- Holds a ceramic bearing bush on its carrying plate inside a water pump, and sets where the shaft is guided.
- Heights in mm from the plate's upper face.
- Plate: 1 mm stainless sheet, with a loose 29.3 bore that does not centre the bush. This part stays fixed to it for good.
- Bush: 29 outside, 23 bore, edges chamfered 0.7, top at 9. The plate's keys support it and keep it from turning. Two flushing grooves in its bore reach out to 12.3 from the axis, and must stay open at the top.
- Journal inside the bush: 22.92 across, turning at 2,920 rpm.
- Return vanes stand round it, from radius 30 outward.
- Sideways load from the shaft only; water up to 90 °C.
- 6,000 pumps a year, one in each.

The bush must be held without being gripped: ceramic grows less than steel in hot water, and cracks if it is strained. I therefore enclose it with a little play on all sides.

A cup drawn from 1 mm stainless 304 does this in one piece, and welds to the plate. Its bore is sized to 29.15 mm, 0.15 mm over the bush. The lip at the top lies 0.2 mm above the bush's end and keeps it from lifting off its keys.

The lip's hole is 24.5 mm. That clears the journal by 0.8 mm a side and leaves the flushing grooves practically open, while the lip still covers more than 2 mm of the bush's rim.

A flange of 42 mm gives nearly 4 mm of flat land for the weld, and stays 9 mm inside the vanes. Nothing on the plate locates the cup; it is centred on a mandrel before welding, so the plate's own bore need not centre anything. That bore must still lie within 0.07 mm of the mandrel's axis. It clears the bush by 0.15 mm a side, and the cup clears it by 0.075 mm: further off, the plate would begin to guide the bush, and past 0.22 mm the two would pinch it.

The model, in build123d:

```python
"""Bush cup. Centred on a mandrel and welded to the bearing plate, over the bush."""

from build123d import *

SHEET = 1
JOURNAL_D = 23
BUSH_D = 29
BUSH_L = 10
BUSH_CUP_D, BUSH_PLAY, BUSH_END_PLAY = 42, 0.15, 0.2  # the bush is keyed and shut in, so that heat neither loosens nor strains it


def outline(*corners, plane=Plane.XZ):
    """A closed outline through corners (u, v), or (u, v, radius) where it is rounded."""
    with BuildSketch(plane) as sketch:
        Polygon(*[corner[:2] for corner in corners], align=None)
        for u, v, *radius in corners:
            if radius:
                fillet(sketch.vertices().sort_by_distance((u, v, 0))[0], radius[0])
    return sketch.sketch


def sheet_outline(thickness, *path, plane=Plane.XZ):
    """The section of a formed sheet: path is its middle line, with the inside radius at each bend."""
    points = [Vector(*p[:2]) for p in path]
    ways = [(b - a).normalized() for a, b in zip(points, points[1:])]
    sides = {1: [], -1: []}
    for given, point, before, after in zip(path, points, [ways[0], *ways], [*ways, ways[-1]]):
        mitre = Vector(-before.Y - after.Y, before.X + after.X) * (thickness / 2 / (1 + before.dot(after)))
        for side, corners in sides.items():
            corner = point + mitre * side
            outside = side * before.cross(after).Z < 0
            corners.append((corner.X, corner.Y, *[radius + thickness * outside for radius in given[2:]]))
    return outline(*sides[-1], *sides[1][::-1], plane=plane)


BUSH_CUP_R, BUSH_LIP_Z = (BUSH_D + BUSH_PLAY + SHEET) / 2, BUSH_L + BUSH_END_PLAY - SHEET / 2
BUSH_CUP_PATH = [(JOURNAL_D / 2 + 0.75, BUSH_LIP_Z), (BUSH_CUP_R, BUSH_LIP_Z, 1), (BUSH_CUP_R, SHEET / 2, 1.5), (BUSH_CUP_D / 2, SHEET / 2)]
thickness = SHEET
path = BUSH_CUP_PATH

with BuildPart() as shell:
    revolve(sheet_outline(thickness, *path), Axis.Z)

result = shell.part
```
